- When a stone jams in a rubber track, the idler's yoke moves back against a coil spring. This piece ends that movement before the spring is crushed.
- Datum: the front face of the rear spring seat's pilot, a steel boss 50 mm across with a 21 mm bore.
- The yoke's flat back plate rests 128 mm ahead of it, and has a 21 mm hole on the same axis.
- The yoke must stop after 20 mm of travel.
- An M20 rod runs through the middle. Nuts hold it fast to the track frame, and the yoke slides along it.
- The spring around it has an inside diameter of 52 mm.
- Blow at the stop: 30 kN, along the axis.
- Open to mud and water. 40 pieces a year.

The rod is in the way of a solid stop, and the spring surrounds it, so a tube between the two is the natural shape. It is sawn from 28 × 3 mm steel tube in S235 and welded to the spring seat, which keeps it square and stops it rattling along the rod.

Its length follows from the travel: 128 − 20 = 108 mm. The 22 mm bore clears the M20 rod by 1 mm all round, and the 28 mm outside leaves 12 mm to the spring. The wall's 236 mm² takes 30 kN at 127 MPa, well under the yield of 235. The tube is only about four diameters long, so it won't buckle. Its end lands on solid plate outside the yoke's 21 mm hole. Seat and tube are zinc-plated together after welding.

The model, in build123d:

```python
"""Recoil stop."""

import math
from build123d import *

RECOIL = 20
SPRING_L = 140
SEAT_PILOT = 12


def spot(axis, u, v, w):
    """The point at w along the axis; u and v are the two other coordinates, in the order x, y, z."""
    return Vector(*{"x": (w, u, v), "y": (u, w, v), "z": (u, v, w)}[axis])


def sketch(axis, corners, w=0):
    """A face square to the axis through corners (u, v) or (u, v, radius)."""
    points, edges, ends = [spot(axis, c[0], c[1], w) for c in corners], [], []
    for k, (here, corner) in enumerate(zip(points, corners)):
        back, on = (points[k - 1] - here).normalized(), (points[(k + 1) % len(points)] - here).normalized()
        radius, half = corner[2] if len(corner) > 2 else 0, math.radians(back.get_angle(on)) / 2
        ends.append((here + back * (radius / math.tan(half)), here + on * (radius / math.tan(half))))
        if radius:
            edges.append(Edge.make_three_point_arc(ends[k][0], here + (back + on).normalized() * (radius / math.sin(half) - radius), ends[k][1]))
    edges += [Edge.make_line(a[1], b[0]) for a, b in zip(ends, ends[1:] + ends[:1]) if (a[1] - b[0]).length > 1e-6]
    return Face(Wire.combine(edges)[0])


def oblong(us, vs, radius=0):
    return [(us[0], vs[0], radius), (us[1], vs[0], radius), (us[1], vs[1], radius), (us[0], vs[1], radius)]


def turned(profile, mode=Mode.ADD):
    """A body about z from (radius, z) corners."""
    revolve(sketch("y", profile), Axis.Z, mode=mode)


bore = 22
outside = 28
span = (0, SPRING_L - SEAT_PILOT - RECOIL)

with BuildPart() as ring:
    turned(oblong((bore / 2, outside / 2), span))

result = ring.part
```
